Design the first of four jaws for a 100 mm scroll chuck; 500 a year. The four stand 90 degrees apart and travel 18 mm. They must close on a 3 mm rod, and also hold rings from inside, 35 to 90 mm, without gaps.

Heights are from the chuck's back, whose face is at 55. The slot is 15 mm wide with its floor at 34.5. Two ribs in it, from 43.53 to 51.97, leave 8.6 mm between them. The scroll's rib is 2.9 wide and 6 mm in pitch, from 36.5 to 39.9, and lies between radius 20 and 35.6. Seen from the face, it winds outward anticlockwise. When this jaw's tip is 6 mm from the axis, the rib crosses it at radius 26.5 and 32.5.

Grip is 2 kN. Users take the jaws out to clean them and must put each back in its own slot.

Jaws wear at the tip and slide under load, so I mill them from 16MnCr5, harden them and grind the gripping faces.

The tip narrows at 45 degrees to 2 mm, of which its broken edges leave 1.4 mm flat; otherwise four jaws 14.94 wide would collide long before reaching a 3 mm rod.  Side grooves 8.5 high leave an 8 mm web between the ribs, with 0.06 play in height.

Six teeth start 5.5 mm behind the tip, which puts the scroll's rib midway between them. A spiral's radius changes as the jaw travels, so the teeth are curved to 19 mm outside and 38 inside and clear it everywhere. That leaves them about 2.6 mm thick on average; if one tooth takes all 2 kN, it shears at 2000/(2.6 x 14.9) = 52 MPa. Bending is harder on it: the rib pushes 1.8 mm from the tooth's root, which gives 2000 x 1.8 x 6/(14.9 x 2.6²) = 214 MPa. The hardened steel's core yields near 600 MPa, so the tooth holds.

For rings, two 7 mm steps face outward, 15 and 30 mm from the tip. That spacing is less than the 18 mm stroke, so their ranges overlap. One dot in a side groove identifies the jaw.

Users handle the jaws, and hardened edges left sharp would cut them. So all edges but the serrations' are broken by 0.3 mm before hardening. The program draws these breaks, except the short ones at the sides of the tooth gaps and of the risers, which are made with a file.

The part in FreeCAD (millimetres):

```python
"""Jaw 1. x = 0 at the gripping tip; z = 0 at the tips of the teeth, 37 mm above the chuck's back."""

import FreeCAD as App
import Part
from FreeCAD import Vector
import math

DRILL_POINT = math.tan(math.radians(20))  # height of a 140 degree point for each mm of radius
BREAK = 0.3  # milled edges that a hand meets
PLAY = 0.06  # running fits
MARK_D, MARK_DEPTH, MARK_PITCH = 2, 0.3, 3  # one to four dots match each jaw to its slot
SPIRAL_PITCH = 6
SPIRAL_W = 2.9
SPIRAL_H = 3.4
SPIRAL_ROOT_R = 0.5  # on the jaws' teeth too
JAW_L, JAW_W, JAW_H, JAW_TIP_W, JAW_STEP = 44, 15, 39, 2, 7
JAW_GROOVE_Z, JAW_GROOVE_W, JAW_WEB = 6.5, 8.5, 8
JAW_GROUND_R = 6
JAW_TEETH, JAW_FIRST_TOOTH, TOOTH_CONVEX_R, TOOTH_CONCAVE_R = 6, 5.5, 19, 38
RISERS, REVERSE_RISERS = (15, 30), (32, 15)  # closer together than the jaws' stroke, so that the steps' ranges overlap
TREAD_LAND, TREAD_RELIEF = 8, 0.4  # each tread is ground beside its riser, and lies lower beyond
SERRATION_W, SERRATION_DEPTH, SERRATION_PITCH = 1.5, 0.6, 3.5
SPIRAL_LEAN = SPIRAL_PITCH / (2 * math.pi)  # how far beside the axis the spiral's centres of curvature lie


def turned(points, centre=0):
    """A solid of revolution about the upright axis at x = centre, from (radius, z) points. Its seam faces -x, clear of the risers."""
    corners = [Vector(centre - r, 0, z) for r, z in points]
    section = Part.Face(Part.makePolygon(corners + corners[:1]))
    return section.revolve(Vector(centre, 0, 0), Vector(0, 0, 1), 360)


def drilled(d, depth):
    """A blind hole down from the origin, with the drill's point."""
    return turned([(0, 0), (d / 2, 0), (d / 2, -depth), (0, -depth - d / 2 * DRILL_POINT)])


JAW_HALF = (JAW_W - PLAY) / 2


def jaw_teeth(number):
    """Where the teeth of jaw 1 to 4 stand: each jaw's are a quarter pitch further out."""
    first = JAW_FIRST_TOOTH + (number - 1) * SPIRAL_PITCH / 4
    return [first + k * SPIRAL_PITCH for k in range(JAW_TEETH)]


def jaw_risers(reverse):
    """For each step, from the top down: its tread's height, and its riser's centre and radius. A set is ground in its own chuck, about the chuck's axis."""
    places = REVERSE_RISERS if reverse else RISERS
    tip_r = JAW_GROUND_R if reverse else JAW_TIP_W / 2
    return [(JAW_H - (k + 1) * JAW_STEP, -tip_r, x + tip_r) for k, x in enumerate(places)]


def jaw_marks(number):
    """The jaw's number as a row of dots in the floor of one guide groove."""
    return [Vector(JAW_L - (k + 1) * MARK_PITCH, JAW_WEB / 2, JAW_GROOVE_Z + JAW_GROOVE_W / 2) for k in range(number)]


def jaw_block(low, high, width=JAW_W):
    """The jaw's outline between two levels, no wider than width, with its edges broken."""
    half = min(JAW_HALF, width / 2)
    bevel = half - JAW_TIP_W / 2
    outline = [(0, -JAW_TIP_W / 2), (bevel, -half), (JAW_L, -half), (JAW_L, half), (bevel, half), (0, JAW_TIP_W / 2)]
    corners = [Vector(x, y, low) for x, y in outline]
    points = []
    for k, corner in enumerate(corners):
        for other in (corners[k - 1], corners[(k + 1) % len(corners)]):
            points.append(corner + (other - corner).normalize() * BREAK)
    block = Part.Face(Part.makePolygon(points + points[:1])).extrude(Vector(0, 0, high - low))
    return block.makeChamfer(BREAK, [e for e in block.Edges if e.BoundBox.ZLength < BREAK])


def jaw_step(low, high, centre, r, reverse):
    """The part of a block that a riser leaves standing; the riser's upper edge is broken too."""
    edge = r + BREAK if reverse else r - BREAK
    block = jaw_block(low, high)
    riser = turned([(0, 0), (r, 0), (r, high - BREAK), (edge, high), (0, high)], centre)
    return block.cut(riser) if reverse else block.common(riser)


def jaw_blank(reverse):
    """The outline with its guide grooves, its steps and a relief in each tread. Where blocks join, one fills the other's broken edges."""
    land = -TREAD_LAND if reverse else TREAD_LAND
    low, top = JAW_GROOVE_Z + JAW_GROOVE_W, JAW_H
    blank = jaw_block(0, JAW_GROOVE_Z)
    blank = blank.fuse(jaw_block(JAW_GROOVE_Z - 1, low + 1, JAW_WEB)).removeSplitter()
    for tread, centre, r in jaw_risers(reverse):
        blank = blank.fuse(jaw_step(low, top, centre, r, reverse)).removeSplitter()
        blank = blank.fuse(jaw_step(low, tread, centre, r + land, reverse)).removeSplitter()
        top = tread - TREAD_RELIEF
    return blank.fuse(jaw_block(low, top)).removeSplitter()


def tooth_flank(x, r):
    """Three points of a tooth's flank, from side to side; x is where it stands furthest out."""
    return [Vector(x - r + math.sqrt(r ** 2 - (y - SPIRAL_LEAN) ** 2), y, 0) for y in (-JAW_W / 2 - 1, 0, JAW_W / 2 + 1)]


def arcs_at(shape, z):
    """The circular edges at one level."""
    return [e for e in shape.Edges if isinstance(e.Curve, Part.Circle)
            and e.BoundBox.ZLength < 0.01 and abs(e.CenterOfMass.z - z) < 0.01]


number = 1
reverse = False

# Teeth, curved to clear the spiral at its smallest and at its largest radius; they are drawn wide, and trimmed to the outline
jaw = Part.makeBox(2 * JAW_L, JAW_W + 2, JAW_H - SPIRAL_H, Vector(-JAW_L / 2, -JAW_W / 2 - 1, SPIRAL_H))
teeth = []
for x in jaw_teeth(number):
    convex = tooth_flank(x + SPIRAL_W / 2, TOOTH_CONVEX_R)
    concave = tooth_flank(x - SPIRAL_W / 2, TOOTH_CONCAVE_R)
    outline = Part.Wire([
        Part.Arc(*convex).toShape(),
        Part.LineSegment(convex[2], concave[2]).toShape(),
        Part.Arc(*concave).toShape(),
        Part.LineSegment(concave[0], convex[0]).toShape(),
    ])
    teeth.append(Part.Face(outline).extrude(Vector(0, 0, SPIRAL_H)))
jaw = jaw.multiFuse(teeth).removeSplitter()
jaw = jaw.makeFillet(SPIRAL_ROOT_R, arcs_at(jaw, SPIRAL_H))
# Broken edges: the teeth's tips, the outline with its grooves and steps, and both ends of the floor between the teeth.
# The short edges at the sides of the tooth gaps and of the risers are broken too, but not drawn
jaw = jaw.makeChamfer(BREAK, arcs_at(jaw, 0))
jaw = jaw.common(jaw_blank(reverse)).removeSplitter()
size = BREAK * 2 ** 0.5
for x in (0, JAW_L):
    bar = Part.makeBox(size, 2 * JAW_W, size, Vector(-size / 2, -JAW_W, -size / 2))
    jaw = jaw.cut(bar.rotated(Vector(0, 0, 0), Vector(0, 1, 0), 45).translated(Vector(x, 0, SPIRAL_H)))
# The jaw's number
for place in jaw_marks(number):
    jaw = jaw.cut(drilled(MARK_D, MARK_DEPTH).rotated(Vector(0, 0, 0), Vector(1, 0, 0), -90).translated(place))
# Two serrations in each riser, whose edges stay sharp
for tread, centre, r in jaw_risers(reverse):
    inner, outer = (0, r + SERRATION_DEPTH) if reverse else (r - SERRATION_DEPTH, 2 * JAW_L)
    for k in (0, 1):
        z = tread + k * SERRATION_PITCH
        jaw = jaw.cut(turned([(inner, z), (outer, z), (outer, z + SERRATION_W), (inner, z + SERRATION_W)], centre))

result = jaw.removeSplitter()
Part.show(result)
```
